Each time a small air slide returns, its aluminium table runs against an adjustable steel bolt. A soft tip on the bolt must take the blow.

- Bolt end: a cup 8 mm across and 3 mm deep with a flat floor, widened to 8.7 mm over the last 1.5 mm. The flat rim round it is 10.2 mm across outside, and its inner edge has a 0.3 mm chamfer.
- Table: a flat wall 10.5 mm wide, centred on the bolt to within 0.3 mm.
- Bracket: 12 mm thick, with an M12 x 1.25 thread for the bolt, 10.8 mm across inside. Backed right off, the bolt's end stands 4 mm behind the bracket's front face; the slide's own end bumper then lands at the same moment and shares the blow, so the table stays clear of the bracket. Turned further in, the tip takes the blow alone.
- Load: 330 N of steady thrust, plus 0.16 J at every stroke.
- The tip may stand up to 6 mm proud.
- It must hold without glue, and be replaceable.
- Temperature 5 to 50 °C, traces of grease.
- 4,000 a year, plus spares.

Repeated blows and some grease suit a hard urethane, 95 Shore A. The tip is solid, because a hole would take away material that absorbs the blow. It is 9.5 mm across, so it stays on the table's wall, and 5 mm high. After the edge radius its flat face is 8.5 mm across: 330 N / 57 mm² = 5.8 MPa of steady pressure. I estimate that the blow peaks at 950 N and squeezes the tip by about 22%; its life has to be tested.

So squeezed, the tip swells to 9.5 mm / √0.78 = 10.8 mm on average, and to about 11.4 mm at its middle if its ends don't spread. With the bolt's end inside the bracket, it would rub on the thread there, which is 10.8 mm across inside. So I am asking the bracket's designer to open the thread to 12.5 mm over the front 4 mm, which leaves the tip about 0.5 mm all round; the other 8 mm still hold the bolt.

The foot fills the cup and stands on its floor, and the shoulder rests on the rim, so steel backs the whole tip. A barb 8.6 mm across and 1.4 mm long snaps into the wider part of the cup and holds without glue.

The mould feeds through the foot, which leaves the striking face clean. Two jaws form foot and barb, so nothing is stripped over an undercut.

CAD program (CadQuery, mm):

```python
"""Stop tip. Steel backs its whole face: the foot stands on the cup's floor, and the shoulder on the cup's rim."""

import cadquery as cq

PAD_DRAFT = 0.1                                 # taken off the head's radius toward the striking face, so that it leaves the mould
TIP_D, TIP_T = 9.5, 5                           # solid; thrust and a blow of 0.16 J peak at 950 N and squeeze it by 22%
TIP_HOLE_D, TIP_HOLE_DEPTH = 8, 3               # flat-floored cup, which the tip's foot fills
TIP_HOLE_MOUTH = 0.3                            # lead-in chamfer
TIP_BARB_D, TIP_BARB_L = TIP_HOLE_D + 0.6, 1.4


r, floor, mouth = TIP_HOLE_D / 2, -TIP_HOLE_DEPTH, TIP_HOLE_MOUTH
tip = (
    cq.Workplane("XZ")
    .polyline([
        (0, floor), (r - 0.1, floor), (TIP_BARB_D / 2, floor + TIP_BARB_L), (r, floor + TIP_BARB_L),
        (r, -mouth), (r + mouth, 0),
        (TIP_D / 2, 0), (TIP_D / 2 - PAD_DRAFT, TIP_T), (0, TIP_T),
    ])
    .close()
    .revolve(360, (0, 0), (0, 1))
    .faces(">Z").edges().fillet(0.4)
)

result = tip
```
